One side of a tilting display hub runs on a ball bearing, 20 x 32 x 7 mm, set flush in the hub's end face. This part carries the bearing's inner ring on a fixed steel cheek, 3 mm thick, whose inner face lies 1 mm from the hub. The cheek has a 6.6 mm hole on the axis for an M6 screw that comes from outside and reaches 8 mm past the inner face. For service, part and bearing must come out of the hub together toward the cheek. The display tilts through 35 degrees, and the part takes half of a 110 N push. The yearly number is 1,000.

With only 8 mm between the cheek and the bearing's far side, there is no room for a shaft with its own nut. The part becomes a short threaded bush that the M6 screw pulls against the cheek. It is turned from stainless 303, which cuts cleanly, needs no plating on the fitted diameter, and holds a thread better than aluminium.

A collar 23 mm across and 1 mm thick bridges the gap to the hub. It touches only the bearing's inner ring, so nothing rubs as the hub turns. The journal behind it is 7 mm long, like the bearing, and 0.03 mm under 20 mm, so that it slips in with retaining compound and the two come out as one.

The thread runs right through and uses all 8 mm of the screw. The 55 N load is carried by friction under the clamped collar.

The part in build123d (millimetres):

```python
"""Tilt axle."""

from build123d import *

CHEEK_X = 22
HUB_W = 42
TILT_BEARING = (20, 32, 7)
LEAD_IN = 0.5
SEAT_PLAY = 0.03  # on the diameter of slip fits, such as the thin-section bearings' seats, which a press fit would distort
TILT_JOURNAL_R = (TILT_BEARING[0] - SEAT_PLAY) / 2
TILT_AXLE_COLLAR = CHEEK_X - HUB_W / 2
TILT_AXLE_L = TILT_AXLE_COLLAR + TILT_BEARING[2]
TILT_AXLE_OUTSIDE = [(TILT_BEARING[0] / 2 + 1.5, 0), (TILT_BEARING[0] / 2 + 1.5, TILT_AXLE_COLLAR), (TILT_JOURNAL_R, TILT_AXLE_COLLAR),
                     (TILT_JOURNAL_R, TILT_AXLE_L - LEAD_IN), (TILT_JOURNAL_R - LEAD_IN, TILT_AXLE_L)]
profile = [(3, 0), *TILT_AXLE_OUTSIDE, (3, TILT_AXLE_L)]

with BuildPart() as body:
    with BuildSketch(Plane.XZ):
        with BuildLine():
            Polyline(*profile, close=True)
        make_face()
    revolve(axis=Axis.Z)

result = body.part
```
